Inside a rover's body, above two motors, the power equipment needs a carrier. Five a year. The datum is the middle of the carrier's upper face, x across and y to the rear, in mm.

It rests on four pillars tapped M5, at x ±154 and y -59 and +49. Six units stand on it, each with two M4 threads in its base:

| Unit | x | threads at y |
|---|---|---|
| Charge fuse | -158 | ±20 |
| Main fuse | -130 | ±25 |
| Contactor | -86 | ±20 |
| Cut-off | -41 | ±25 |
| Fuse block | 13 | ±30 |
| Terminal rail | 98 | ±15 |

Together they weigh 0.6 kg; count on jolts of 3 g. The motors' tops lie 27 below the datum, and the top of a relay under the front edge, at x 125, lies 22 below. Cables run along the body's walls beyond x ±175. The carrier goes in and out through the body's open rear end with its units on, under a cross member 82 above the datum and over a beam whose top lies 3 below it.

The load is small: 0.6 kg at 3 g is about 18 N. Stiffness decides the shape. A flat 1.5 mm sheet, 140 mm wide over the 308 mm between pillars, would sag more than 2 mm under it. Folding both long edges down by 14 mm makes the section about fifty times as stiff, so thin sheet is enough.

It is laser-cut from 5052 and folded twice, with a 2 mm inside radius. The lips point down, which leaves the top flat for the units. They end 13 mm above the motors and 8 mm above the relay.

At 340 mm long it holds the charge fuse at one end and stops 5 mm short of the cable space on each side. The units are screwed from below through 4.5 mm holes, so they can be mounted on the bench. Four 5.5 mm holes take the pillar screws from above, and with those out the loaded shelf lifts off. Raised by 15 mm, it slides out to the rear: its lips pass 2.5 mm over the pillars and 4 mm over the beam, and the contactor, 55 mm tall, passes 12 mm under the cross member.

The model, in FreeCAD:

```python
"""Power shelf."""

import FreeCAD as App
import Part
from FreeCAD import Vector

CLEAR = {3: 3.4, 4: 4.5, 5: 5.5, 6: 6.6, 8: 9}  # clearance holes
THIN, THIN_R = 1.5, 2  # light sheet and its inside bend radius
SHELF_L = 340
SHELF_W = 140
SHELF_LIP = 14
SHELF_Y = 235
PILLAR_X = 154
PILLAR_Y = (176, 284)
FUSE_HOLDER, FUSE_HOLDER_X = (24, 70, 26), -130
CHARGE_FUSE, CHARGE_FUSE_X = (18, 60, 24), -158
CONTACTOR, CONTACTOR_X = (50, 60, 55), -86
CUT_OFF, CUT_OFF_X = (30, 70, 28), -41  # low-voltage cut-off
FUSE_BLOCK, FUSE_BLOCK_X = (64, 80, 32), 13
TERMINALS = (90, 50, 42)
TERMINALS_X = 98
SIDES = (-1, 1)


def pair(unit):
    """The two fixing holes on the centre line of a small unit."""
    return [Vector(0, j * (unit[1] / 2 - 10), 0) for j in SIDES]


def rounded_block(width, top, r):
    """A block from the lip's edge up to top, with its two long top edges rounded."""
    block = Part.makeBox(SHELF_L, width, SHELF_LIP + top, Vector(-SHELF_L / 2, -width / 2, -SHELF_LIP))
    edges = [e for e in block.Edges
             if abs(e.CenterOfMass.z - top) < 1e-6 and abs(e.CenterOfMass.x) < 1e-6]
    return block.makeFillet(r, edges)


POWER_UNITS = ((CHARGE_FUSE_X, CHARGE_FUSE), (FUSE_HOLDER_X, FUSE_HOLDER), (CONTACTOR_X, CONTACTOR),
               (CUT_OFF_X, CUT_OFF), (FUSE_BLOCK_X, FUSE_BLOCK), (TERMINALS_X, TERMINALS))
POWER_HOLES = [Vector(x, 0, 0) + p for x, unit in POWER_UNITS for p in pair(unit)]

shelf = rounded_block(SHELF_W, 0, THIN_R + THIN).cut(rounded_block(SHELF_W - 2 * THIN, -THIN, THIN_R))

holes = [Part.makeCylinder(CLEAR[5] / 2, THIN, Vector(s * PILLAR_X, y - SHELF_Y, -THIN))
         for s in SIDES for y in PILLAR_Y]
holes += [Part.makeCylinder(CLEAR[4] / 2, THIN, p + Vector(0, 0, -THIN)) for p in POWER_HOLES]
shelf = shelf.cut(holes)

result = shelf
Part.show(result)
```
